When a circuit breaker trips, this fixed plate must fold the toggle that holds the contacts shut, even if the handle is held at ON. Measure from the cradle's pivot, a fixed 11.94 mm rod; a second such rod lies 5 mm above and 19 mm in front. The toggle's upper link is 4 mm thick and 9 mm wide. When closed it runs from the knee pin, 19.1 mm below and 4.1 mm in front, to the hanger pin, 27.8 mm below and 32.7 mm in front; its eyes have radii of 8.5 and 6.5 mm. On a trip the cradle swings the hanger pin 19° upward, while springs pull the knee with an estimated 1,600 N. If the opening buffers yield by more than 2°, a crank lands 10 mm behind the pivot. Each breaker has two links, so 4,000 plates a year.

The toggle folds only if something fixed stops the link between its ends while the cradle carries one end away.

1. **Nose.** Its face lies parallel to the closed link and 0.4 mm clear of it, so it does not disturb normal switching. It stands about 10.5 to 17 mm from the knee pin, between the two eyes. On a trip the link strikes it and tips over it, which throws the knee out of line.
2. **Two 12 mm holes.** Standing on both rods, the plate cannot turn under the blow.
3. **Round end of 10 mm radius.** It clears the knee's eye by 19.5 − 8.5 − 10 = 1 mm, and gives the crank its last stop.
4. **Plate.** At 4 mm it meets the link over its full thickness. It is laser-cut from 450 HB wear steel, which resists denting without heat treatment, and both holes are reamed in one jig.

The part in CadQuery (millimetres):

```python
"""Kicker. Stands on two tie rods; as the cradle swings, an upper link strikes its nose and the toggle folds.

The plate's origin is the cradle's pivot, with x up and y to the front; PIVOT is the handle's pivot.
"""

import math

import cadquery as cq


def turned(point, angle):
    x, y = point
    c, s = math.cos(math.radians(angle)), math.sin(math.radians(angle))
    return cq.Vector(x * c - y * s, x * s + y * c)


PIVOT = cq.Vector(255, 88)
THIN = 4
SHAFT = 12
KNEE_BORE = 11
EYE_WALL = 3.5
WAIST = 9
HUB = 10.5
KNEE_ON = PIVOT + cq.Vector(11, 3)
UPPER_WAY = 107
CRADLE_AT = KNEE_ON + turned((KNEE_BORE / 2 + EYE_WALL + HUB, 0), -12)
KICKER_R = 10
TIE_AT = CRADLE_AT + cq.Vector(5, 19)


def outline(corners):
    """A plate through corners (x, y) or (x, y, radius)."""
    plate = cq.Workplane("XY").polyline([c[:2] for c in corners]).close().extrude(THIN)
    for x, y, r in (c for c in corners if len(c) == 3):
        plate = plate.edges(cq.selectors.NearestToPointSelector((x, y, THIN / 2))).fillet(r)
    return plate


def xy(point, *radius):
    return point.x, point.y, *radius


tie, r = TIE_AT - CRADLE_AT, KICKER_R
nose = [xy(KNEE_ON - CRADLE_AT + turned((u, -WAIST / 2 - 0.4), UPPER_WAY), 2.5) for u in (17, 10.5)]
corners = [
    (r - 1, -3),
    xy(tie + cq.Vector(8.5, -2)),
    xy(tie + cq.Vector(-2.5, 8.4)),
    *nose,
    (-r, 10, 6),
    (1 - r, 0),
]

result = (
    outline(corners)
    .union(cq.Workplane("XY").circle(r).extrude(THIN))
    .union(cq.Workplane("XY").center(*xy(tie)).circle(r - 1).extrude(THIN))
    .cut(cq.Workplane("XY").pushPoints([(0, 0), xy(tie)]).circle(SHAFT / 2).extrude(THIN))
)
```
